A flush inductive switch, 1.5 mm range, looks down on a sliding gripper jaw. This small target rides in the jaw and tells the switch where the jaw is.

Datum: axis of the slot in the jaw's top, z up.
- Slot: round, 10 mm, open at the top through a mouth 8 mm wide whose lips begin at z 3. Jaw top at z 4.46, which the target mustn't pass. Length 23 mm, open at one end.
- It must slide to any place in the slot and clamp there, by an M3 x 8 set screw worked from above.
- The switch responds while the target's edge is still 1 mm from its axis. One setting must cover at least 5 mm of jaw travel.
- It moves with the jaw in grease, without load.
- 800 a year.

The target must be steel for the switch to see it at full range. Free-cutting 11SMnPb30 mills and taps easily, and blackening is enough protection in grease.

The section makes the clamp. Its lower part is round, 9.8 mm across, and slides freely in the slot. Above, two flanks at 30 degrees run up between the lips. The set screw goes right through and presses on the slot's floor, which lifts the cam until its flanks jam against both lips. One screw thus clamps and centres it.

The flat top lies 4 mm above the cam's axis. Clamped, it stays about 0.3 mm below the jaw's top, so it never rubs on the housing, and it offers the switch a face 6.7 mm wide.

At 5 mm long, with 1 mm of early response at each end, it holds the signal over 7 mm of travel. The outline is milled on the end of a slug, then faced to length.

CAD program (CadQuery, mm):

```python
"""Switch cam. The origin lies on its axis, half way along."""

import math
import cadquery as cq

M3 = (3, 0.5, 2.5)
CAM_D = 9.8
CAM_L = 5
CAM_TOP = 4
CAM_FLANK = 30


def cam_flank(z):
    """Half the cam's width, z above its axis, where its flank is straight."""
    return (CAM_D / 2 - z * math.sin(math.radians(CAM_FLANK))) / math.cos(math.radians(CAM_FLANK))


foot = CAM_D / 2 * math.sin(math.radians(CAM_FLANK))
cam = (
    cq.Workplane("YZ")
    .moveTo(cam_flank(foot), foot)
    .lineTo(cam_flank(CAM_TOP), CAM_TOP)
    .lineTo(-cam_flank(CAM_TOP), CAM_TOP)
    .lineTo(-cam_flank(foot), foot)
    .threePointArc((0, -CAM_D / 2), (cam_flank(foot), foot))
    .close()
    .extrude(CAM_L / 2, both=True)
    .faces(">Z")
    .workplane(origin=(0, 0, CAM_TOP))
    .hole(M3[0])
)

result = cam
```
